This small fitting ends a Bowden sheath just behind a wearer's knuckle. A 1.6 mm steel strand comes out of it, pushes and pulls, and swings down as the finger bends by up to 85° at the knuckle.

Take the sheath's axis as datum. The sheath is 5 mm outside with a 2 mm bore. Behind the fitting a 3 mm thick plate with a 4.6 mm hole sits on the sheath and bears on the fitting's rear face with about 5 N. In front, a soft silicone tube, 4 mm outside and 3 mm bore, must be pushed on and stay on. A shrink tube that starts at 9 mm bore then goes over both. The place is exposed to sweat. We need 100 a year.

The fitting has to be crimped on the sheath, which calls for a ductile metal. Brass C260 takes it, doesn't rust in sweat and can be turned.

The body is 6 mm in diameter and 5 mm long. A 5.1 mm seat, 4 mm deep, takes the sheath and leaves a 0.45 mm wall to crimp. The ring-shaped rear face outside the sheath bears on the plate.

Ahead of it stands a 3 mm spigot for the silicone tube. Its neck is 3.3 mm, so the 3 mm tube is already stretched there, and a 3.9 mm barb with a tapered front keeps it from sliding off.

The strand would wear on a sharp exit each time the finger bends. So the 2 mm bore runs straight only to the spigot's root, and then opens toward 2.6 mm along an arc of about 15 mm radius that starts tangent to the bore. At the tip this arc leaves the spigot a 0.35 mm wall.

The arc alone isn't enough. It turns only 11° by the flat end face, and would leave a sharp edge there, on which a hard pull can lay the strand while the finger is well bent. So this inner edge is rounded to a 0.3 mm radius and polished. The round takes 0.25 mm of the 0.35 mm wall, which leaves a 0.1 mm flat on the end face, and opens the mouth to 3.1 mm there.

The model, in build123d:

```python
"""Knuckle ferrule. The straight bore ends behind the knuckle's axis, and the wire leaves through a bell mouth."""

from build123d import *

SHEATH_BORE = 2
SHEATH_SEAT = 5.1
KNUCKLE_FERRULE_D, KNUCKLE_FERRULE_L, KNUCKLE_SEAT_L, SPIGOT_L, SPIGOT_D, SPIGOT_NECK_L = 6, 5, 4, 3, 3.3, 1.5
BARB, MOUTH_D = 0.3, 2.6  # the barb keeps the finger tube on; the bore flares over the spigot's length
LIP_R = 0.3  # rounds the mouth's inner edge, which is then polished: a taut wire bears on it


def knuckle_ferrule_profile():
    """Outside, from the spigot's tip to the sheath's end, as (radius, y)."""
    end, r = KNUCKLE_FERRULE_L + SPIGOT_L, KNUCKLE_FERRULE_D / 2
    return [(SPIGOT_D / 2, end), (SPIGOT_D / 2 + BARB, end - 1), (SPIGOT_D / 2 + BARB, KNUCKLE_FERRULE_L), (r - 0.3, KNUCKLE_FERRULE_L), (r, KNUCKLE_FERRULE_L - 0.3), (r, 0)]


bore, seat, outside = SHEATH_BORE / 2, SHEATH_SEAT / 2, knuckle_ferrule_profile()
lip, throat = (MOUTH_D / 2, KNUCKLE_FERRULE_L + SPIGOT_L), (bore, KNUCKLE_FERRULE_L)
with BuildPart() as part:
    with BuildSketch() as profile:
        with BuildLine():
            Polyline(lip, *outside, (seat, 0), (seat, KNUCKLE_SEAT_L), (bore, KNUCKLE_SEAT_L), throat)
            TangentArc(throat, lip, tangent=(0, 1))
        make_face()
        fillet(profile.vertices().sort_by_distance((*lip, 0))[0], LIP_R)
        with Locations((SPIGOT_D / 2, KNUCKLE_FERRULE_L)):
            Rectangle(2 * BARB, SPIGOT_NECK_L, align=Align.MIN, mode=Mode.SUBTRACT)
    revolve(axis=Axis.Y)

result = part.part
```
